Each front wheel of a 14 kg robotic mower hangs on an arm that also houses its motor. Measure outward from the pivot, an 8 mm fore-and-aft pin level with the wheel axis, held between chassis lugs 69 mm apart. The gearmotor is 42 mm across and 91 long; its front face, with four M3 threads on a 36 mm circle, lies at 113 mm. Outside it come a 12 × 28 × 8 bearing and a 28 × 5 shaft seal. The wheel's middle is at 153.5 mm.

From above, an 18 mm spring pushes with 75 N at 67 mm, and a buffer stops the arm at 100 mm after 3° of upward swing. A hanging post, 8.4 mm thick with a 16 mm washer below, stops it 3° down, at 72 mm and 34 mm behind the axis. A Hall sensor with its near face at 85 mm, 38 mm ahead, looks for a 6 × 3 magnet. Worst loads are 137 N on the wheel and 9 N m of drive torque, in mud and water. We need 60,000 a year, half for each side.

One mould can serve both sides if the arm works upside down, so it is symmetrical about its horizontal plane, with a spring pad above and below. It is moulded in PA6-GF30 for stiffness.

The body is a tube, 52 mm outside at its open inner end, with walls of 3 mm, thinner just at the mouth, and draft along the wheel axis. The motor slides in from there and is screwed to the nose wall. Bearing and seal share one seat in the nose, bored to 27.92 mm after moulding for a press fit.

Under 137 N the nose root sees 137 × 37 = 5.1 N m, or about 2.3 MPa, which leaves room for shocks. Two ears, about 63 mm apart between their middles, carry the pivot bushes in 10 mm holes. They turn the 9 N m into 143 N up at one and down at the other, and gussets tie them to the tube.

A 4.4 mm web along the middle holds the magnet at one edge. At the other it is forked round the hanging post, so the washer catches it. Four small bosses at the open end take a cover.

CAD program (CadQuery, mm):

```python
"""Swing arm, about the wheel's axis z, from its open end outward.

The pivot lies at z = -16; x runs toward the tail, and y up on the mower's left side, down on its right.
ARM_PIVOT, ARM_X, BUFFER_X and the first figure of DROOP_POST are measured from the mower's middle.
"""

import math
import cadquery as cq


def tan(degrees):
    return math.tan(math.radians(degrees))


def polar(r, degrees):
    return r * math.cos(math.radians(degrees)), r * math.sin(math.radians(degrees))


WALL = 3
DRAFT = 0.75
PIN_DRAFT = 0.6
TRIM_R = 1.2
ROOT_R = 0.8
BIG, SMALL = 4.2, 2.9  # thread-forming screws
PILOT = {BIG: 3.3, SMALL: 2.3}
BOSS = {BIG: 8.4, SMALL: 6.2}
BEARING_SEAT = 27.92
ARM_PIVOT = 68
ARM_X = 84
ARM_W = 66
ARM_EAR = (29.2, 33.6)
TUBE_D = 52
GEARBOX_Z = (6, 97)
GEARBOX_PCD = 36
NOSE_L = 114
CAP_SPIGOT = 44
CAP_SCREW_R = 29.5
CAP_ANGLES = (55, 125, -125, -55)
PAD_H = 26.6
BUFFER_X = 168
ARM_MAGNET = -38
DROOP_POST = (140, 34)
ARM_TAIL = 44
ARM_WEB = 4.4
LUG_R = 9


def block(length, width, z0, z1, at=(0, 0), draft=0):
    """A rectangular block from z0, where its size holds, to z1; draft narrows it on the way."""
    inset = 2 * abs(z1 - z0) * tan(draft)
    return (
        cq.Workplane("XY", origin=(at[0], at[1], z0))
        .rect(length, width)
        .workplane(offset=z1 - z0)
        .rect(length - inset, width - inset)
        .loft(ruled=True)
    )


def rods(d, z0, z1, spots=((0, 0),), draft=0):
    """Cylinders from z0, where their size holds, up to z1; draft narrows them on the way."""
    height = z1 - z0
    if draft:
        solid = cq.Solid.makeCone(d / 2, d / 2 - height * tan(draft), height)
    else:
        solid = cq.Solid.makeCylinder(d / 2, height)
    return cq.Workplane(obj=solid).newObject([solid.translate(cq.Vector(x, y, z0)) for x, y in spots])


cap_spots = [polar(CAP_SCREW_R, a) for a in CAP_ANGLES]
gearbox_spots = [polar(GEARBOX_PCD / 2, 45 + 90 * k) for k in range(4)]
magnet_spot = [(ARM_MAGNET, 0)]

wall_z, eye, (inner, outer) = GEARBOX_Z[1], ARM_PIVOT - ARM_X - LUG_R, ARM_EAR
post = DROOP_POST[1], DROOP_POST[0] - ARM_X

# Nose, with the gearbox screws' bosses blended into it
arm = rods(34.4, wall_z, NOSE_L, draft=DRAFT).union(rods(7.6, wall_z, NOSE_L, gearbox_spots, DRAFT))
arm = (
    arm.edges()
    .filter(
        lambda e: e.BoundingBox().zlen > 1
        and abs(e.Center().y) > 1
        and math.hypot(e.Center().x, e.Center().y) < GEARBOX_PCD / 2
    )
    .fillet(TRIM_R)
)

# Tube, filleted around the nose's root
top = wall_z + WALL
arm = (
    arm.union(rods(TUBE_D, 0, top, draft=DRAFT))
    .edges(cq.selectors.BoxSelector((-23, -23, top - 0.1), (23, 23, top + 0.1), boundingbox=True))
    .fillet(ROOT_R)
)

# Web from magnet to tail, filleted where it meets the tube
arm = arm.union(
    block(ARM_TAIL - ARM_MAGNET, ARM_WEB, 0, ARM_W, ((ARM_MAGNET + ARM_TAIL) / 2, 0), PIN_DRAFT)
)
arm = (
    arm.edges()
    .filter(lambda e: 24 < abs(e.Center().x) < 27 and 1 < e.Center().z < ARM_W + 1)
    .fillet(ROOT_R)
)

# Base plate, ears and gussets
ear = (
    cq.Workplane("YZ", origin=(inner - 1, 0, 0))
    .polyline([(13, 0), (LUG_R, eye), (-LUG_R, eye), (-13, 0)])
    .close()
    .extrude(outer - inner + 2)
    .edges("|X")
    .edges("<Z")
    .fillet(LUG_R - 1)
    .intersect(block(outer - inner, 40, 0, eye, ((inner + outer) / 2, 0), PIN_DRAFT))
)
gusset = (
    cq.Workplane("XZ")
    .polyline([(20, 0), (outer, 0), (outer - 0.3, 12), (20, 40)])
    .close()
    .extrude(20, both=True)
)
arm = arm.union(block(2 * outer, 26, 0, WALL, draft=DRAFT)).union(ear).union(ear.mirror("YZ"))
for y in (-11, 11):
    flank = gusset.intersect(block(25, WALL, 0, 40, (27.5, y), PIN_DRAFT))
    arm = arm.union(flank).union(flank.mirror("YZ"))

# Magnet post, buffer pad and cap screw bosses
arm = (
    arm.union(rods(11, 0, ARM_W, magnet_spot, PIN_DRAFT))
    .union(block(20, 2 * PAD_H, 0, BUFFER_X - ARM_X + 8, draft=DRAFT))
    .union(rods(8.4, 0, 14, cap_spots, DRAFT))
)

# Bore and bearing seat
seat = (
    cq.Workplane("XZ")
    .polyline([
        (0, top),
        (BEARING_SEAT / 2, top),
        (BEARING_SEAT / 2, NOSE_L - 0.6),
        (14.6, NOSE_L),
        (0, NOSE_L),
    ])
    .close()
    .revolve(360, (0, 0), (0, 1))
)
arm = (
    arm.cut(rods(TUBE_D - 2 * WALL, 0, wall_z, draft=DRAFT))
    .cut(rods(CAP_SPIGOT + 4, 0, WALL, draft=DRAFT))
    .cut(rods(24, wall_z, NOSE_L))
    .cut(seat)
)

# Pivot holes, droop post's notch, magnet pocket and screw holes
pivot = cq.Workplane("YZ", origin=(0, 0, ARM_PIVOT - ARM_X)).circle(5).extrude(90, both=True)
arm = (
    arm.cut(pivot)
    .cut(block(BOSS[BIG] + 1.2, 12, post[1] - 5.5, ARM_W, (post[0], 0), -PIN_DRAFT))
    .cut(rods(6.4, 0, ARM_W - 6, magnet_spot, PIN_DRAFT))
    .cut(rods(6.15, ARM_W - 3, ARM_W, magnet_spot))
    .cut(rods(3.3, wall_z, NOSE_L, gearbox_spots, -PIN_DRAFT))
    .cut(rods(PILOT[SMALL], 0, 11.5, cap_spots, PIN_DRAFT))
)

result = arm
```
